A gas jet's flames lift off their ports when the gas is turned up or the wind blows. This part shelters them, and it also locks the burner head on its tube. Datum: the tube's top end, z = 0.

- Tube: 14.3 mm outside, tapped M12x1; this part jams down on its end.
- Head: an M12x1 spigot, 10 mm long, passes through this part and needs at least 5 mm in the tube. The head rests on this part's inner floor. It is 16 mm across at its foot and 4.8 mm high.
- Eight 2.8 mm ports leave the head at 6.9 mm radius, 3.2 mm above its foot, and point outward, 30° above level.
- Jets stand 30 mm apart; keep within 26 mm across, so that air can rise.
- Turned by hand.
- Sideways push from a pan: 100 N at the rim.
- Near 300 °C, with spills.
- 240,000 a year.

It works as a lock nut with a rim. The floor is 4 mm thick and tapped M12x1 right through, so 6 mm of the 10 mm spigot is left for the tube.

The wall rises to the head's own height, 4.8 mm above the floor. There its mouth is 20.6 mm across. A port's axis passes about 0.4 mm over the rim, so the lower third of each stream strikes it and slows. That slow gas is meant to keep a small flame which relights the main one; a test firing has to prove it. Round the head's foot the 18.6 mm floor leaves a 1.3 mm gap.

At 23 mm outside, neighbours stay 7 mm apart for air. A shallow groove runs round the outside; between it and the inner floor's corner the wall is still 1.2 mm.

Brass C360 suits the heat and wet, and turns and taps quickly. The part is parted from bar, then faced underneath, where it jams on the tube.

The model, in CadQuery:

```python
"""Flame cup."""

import math
import cadquery as cq

tube_m = 12
edge_break = 0.3
cup_d, cup_h, cup_mouth_d, cup_band, cup_lip, cup_groove_r = 23, 8.8, 20.6, 3.8, 0.8, 2.5
cup_floor_d, cup_floor = 18.6, 4

groove_half = (cup_h - cup_band - cup_lip) / 2
groove_depth = cup_groove_r - math.sqrt(cup_groove_r**2 - groove_half**2)

result = (
    cq.Workplane("XZ")
    .moveTo(cup_d / 2, cup_h - cup_band)
    .lineTo(cup_d / 2, cup_h - edge_break)
    .lineTo(cup_d / 2 - edge_break, cup_h)
    .lineTo(cup_mouth_d / 2, cup_h)
    .lineTo(cup_floor_d / 2, cup_floor)
    .lineTo(tube_m / 2, cup_floor)
    .lineTo(tube_m / 2, 0)
    .lineTo(cup_d / 2, 0)
    .lineTo(cup_d / 2, cup_lip)
    .threePointArc(
        (cup_d / 2 - groove_depth, cup_lip + groove_half),
        (cup_d / 2, cup_h - cup_band),
    )
    .close()
    .revolve(360, (0, 0), (0, 1))
)
```
